- A robot's front cover slides on past a hanging laser scanner, so its wall has a notch. This part closes the notch behind the scanner and carries two cable clips.
- Datum: the scanner's vertical axis at the underside of the deck its head hangs through.
- Notch: 122 mm wide, open at the top, sill 58 mm below the deck. The wall leans from about 64 mm behind the axis at the sill to 76 mm at the top.
- Scanner head: 36 mm radius. It sees 270°; the blind quarter faces straight back. Its window starts 6 mm below the deck.
- Deck: two M4 threads, 84 mm apart, 60 mm behind the axis. A slot 38 mm wide on the centre line starts 67 mm behind the axis. In it a gear turns 1 mm above the deck's underside, from 70 to 82 mm behind the axis.
- Clips: M4, on the rear side, 92 mm apart and 52 mm below the deck.
- Load: cables only. Dusty indoor air.
- 1,000 a year.

This is a light screen that hangs from a flat deck: one bend in 2 mm mild steel, laser-cut and powder coated.

The leaf is 120 mm wide, which leaves 1 mm on each side of the notch for the cover to slide past. It hangs 64 mm down, so its lower edge ends 6 mm below the sill and behind the wall, which hides the gap between them from the front.

The leaf's front face is 74 mm behind the scanner's axis. The blind quarter is 74 mm wide to each side at that distance. The leaf reaches only 60 mm, so it takes nothing from the field of view.

The top flange runs 26 mm forward against the deck. It ends 14 mm short of the scanner's head and lies above the window. Its rear 6 mm pass under the gear with 1 mm to spare, so nothing may stand up from its upper face there. Two 4.5 mm holes in the flange meet the deck's threads, and two more in the leaf take the clip screws.

The model, in CadQuery:

```python
"""Scanner baffle. x runs to the rear and z = 0 is the deck's underside; the scanner's axis is at x = -231.
Holes and clips are listed with their place across the robot first. The clips' heights count from the floor, PLATE_Z below the deck."""

import cadquery as cq

SCANNER_NOTCH = 61
PLATE_Z = 202
BAFFLE_Y, BAFFLE_H, BAFFLE_HOLES = -155, 64, [(-42, -171), (42, -171)]
BAFFLE_CLIPS = [(-46, 150), (46, 150)]
CLEAR = {3: 3.4, 4: 4.5, 5: 5.5, 6: 6.6, 8: 9, 10: 11}

BAFFLE_PATH = [(BAFFLE_Y, -BAFFLE_H), (BAFFLE_Y, 0), (BAFFLE_Y - 26, 0)]
t = 2

# Bent sheet: the path is its outer face, the inner radius is t
part = (
    cq.Workplane("XZ")
    .polyline(BAFFLE_PATH + [(BAFFLE_Y - 26, -t), (BAFFLE_Y - t, -t), (BAFFLE_Y - t, -BAFFLE_H)])
    .close()
    .extrude(SCANNER_NOTCH - 1, both=True)
)
part = part.edges(cq.selectors.NearestToPointSelector((BAFFLE_Y, 0, 0))).fillet(2 * t)
part = part.edges(cq.selectors.NearestToPointSelector((BAFFLE_Y - t, 0, -t))).fillet(t)

# Holes in the flange under the deck
part = (
    part.copyWorkplane(cq.Workplane("XY"))
    .pushPoints([(y, x) for x, y in BAFFLE_HOLES])
    .hole(CLEAR[4], t)
)

# Clip holes in the upright
part = (
    part.copyWorkplane(cq.Workplane("YZ", origin=(BAFFLE_Y, 0, 0)))
    .pushPoints([(x, z - PLATE_Z) for x, z in BAFFLE_CLIPS])
    .hole(CLEAR[4], t)
)

result = part
```
